- Stops a detachable outer wing from turning about its main tube, and holds it on when locked.
- Datum: the joint face between inner and outer wing, in mm. The pin's axis runs along the span.
- Outer wing: a 9 thick plywood end rib behind the face. The pin is fixed in it for good.
- Inner wing: a bush with a 12 H7 bore, 30 deep from the face. The pin enters it at every assembly.
- An M6 locking bolt comes in from below, square to the axis, 15 inside the bush.
- Load: about 300 N across the pin in flight at 3.8 g, and 500 N along it if someone pulls at a locked wing.
- Joined and parted outdoors, often.
- 60 a year.

The steel is hardly loaded; the wood is what needs care. Across the rib, 300 N on 12 × 9 mm is 2.8 MPa. For the pull along the span I add a collar of 20 × 3 mm behind the rib, so that 500 N presses on about 200 mm² of wood, or 2.5 MPa, and does not rely on glue alone.

I turn the pin from 304 stainless, which stands rain and repeated bolting. The shank is 11.96 mm, so it slides in the 12 H7 bush with little play. It reaches 28 mm in, 2 short of the bush's end, and its last 4 mm taper to 9 mm to find the bore.

The M6 thread is tapped straight across the pin, 15 mm from the joint. It leaves 3 mm of steel on each side.

The part in CadQuery (millimetres):

```python
"""Shear pin."""

import cadquery as cq

PLY_THICK = 9
LOCK_FROM_END = 15
PIN_D, PIN_REACH, PIN_COLLAR = 12, 28, 20  # shear pin, 12 H7/e8; the wing's locking bolt goes into it


def turned(profile):
    """From corners (r, z)."""
    return cq.Workplane("XZ").polyline(profile).close().revolve(360, (0, 0), (0, 1))


PIN_PLAY, PIN_HEAD = 0.04, 3
PIN_PROFILE = [
    (0, -PIN_REACH),
    (PIN_D / 2 - 1.5, -PIN_REACH),
    ((PIN_D - PIN_PLAY) / 2, 4 - PIN_REACH),
    ((PIN_D - PIN_PLAY) / 2, PLY_THICK),
    (PIN_COLLAR / 2, PLY_THICK),
    (PIN_COLLAR / 2, PLY_THICK + PIN_HEAD),
    (0, PLY_THICK + PIN_HEAD),
]


def make_shear_pin():
    """M6 across."""
    hole = cq.Workplane("YZ", origin=(0, 0, -LOCK_FROM_END)).circle(3).extrude(PIN_D, both=True)
    return turned(PIN_PROFILE).cut(hole)


result = make_shear_pin()
```
